A ring choke in a mains heater is held down on an earthed steel deck by one M5 steel screw through its middle, and two alike discs, one at each end, must centre it and keep its winding away from screw and deck. The wound ring measures up to 51.7 mm outside and 23 mm high, has a bore of at least 19.1 mm, weighs about 0.2 kg and carries rectified mains of 325 V peak; the screw has to clamp the ring firmly, since the unit is carried about and set down hard. At two per unit this makes 6,000 discs a year.

Insulation, centring and clamping can all come from one moulded piece. PBT-GF30 V0 suits it: it insulates, takes up little moisture, resists flame and stays stiff under the screw.

The plate is 56 mm across and 2.5 mm thick. It stands out 2.15 mm past the winding all round, so the way from wire to deck leads round its rim. A hub sleeves the screw with at least 1.7 mm of plastic. Six fins, which taper from 18.5 mm across at the plate to 18.2 mm at their ends, centre the ring with 0.3 to 0.5 mm of play on each side in the smallest bore, and with 0.7 to 0.9 mm in the 19.9 mm bore that tightly drawn wire leaves.

With its plate, each hub is 12.75 mm high, level with its fins, and the whole stack is 28 mm. With a ring of the full 23 mm, 2.5 mm stays open between the two hubs, where 7 mm of air parts the winding from the screw, and the screw's force goes into the ring. The gap has to be more than 0.8 mm: the choke's 2 mm wire, drawn tight over the 18 mm core, makes a ring only about 22.2 mm high. Hubs 1 mm longer would meet below 22.5 mm and leave that ring loose; these still stand 1.7 mm apart. Hub and fins stand on one side and taper by 1 degree, so a plain two-part mould is enough, with a pin for the bore.

The model, in build123d:

```python
"""Choke disc."""

import math
from build123d import *

UP = (Align.CENTER, Align.CENTER, Align.MIN)
CLEAR = {3: 3.4, 4: 4.5, 5: 5.5}  # ISO 273 medium
CHOKE_ID = 24.1
CHOKE_H = 18
CHOKE_BUILD = 2.5
CHOKE_DISC_D, CHOKE_DISC_T, CHOKE_HUB_D, CHOKE_FINS, CHOKE_PLAY = 56, 2.5, 9.5, 6, 0.25  # the discs sleeve the screw and centre the wound ring
DRAFT = 1
WEB_T = 1.8
TAPER = math.tan(math.radians(DRAFT))
CHOKE_TOP = CHOKE_H + 2 * (CHOKE_BUILD + CHOKE_DISC_T)
CHOKE_GAP = 2.5  # between the hubs, so that they never meet on a tightly wound ring

reach, span = (CHOKE_TOP - CHOKE_GAP) / 2, CHOKE_ID - 2 * (CHOKE_BUILD + CHOKE_PLAY)
with BuildPart() as disc:
    Cylinder(CHOKE_DISC_D / 2, CHOKE_DISC_T, align=UP)
    Cone(CHOKE_HUB_D / 2, CHOKE_HUB_D / 2 - reach * TAPER, reach, align=UP)
    for k in range(CHOKE_FINS // 2):  # fins, in opposite pairs
        with BuildSketch():
            Rectangle(span, WEB_T, rotation=360 * k / CHOKE_FINS)
        extrude(amount=reach, taper=DRAFT)
    Cone(CLEAR[5] / 2 + reach * TAPER / 2, CLEAR[5] / 2, reach, align=UP, mode=Mode.SUBTRACT)

result = disc.part
```
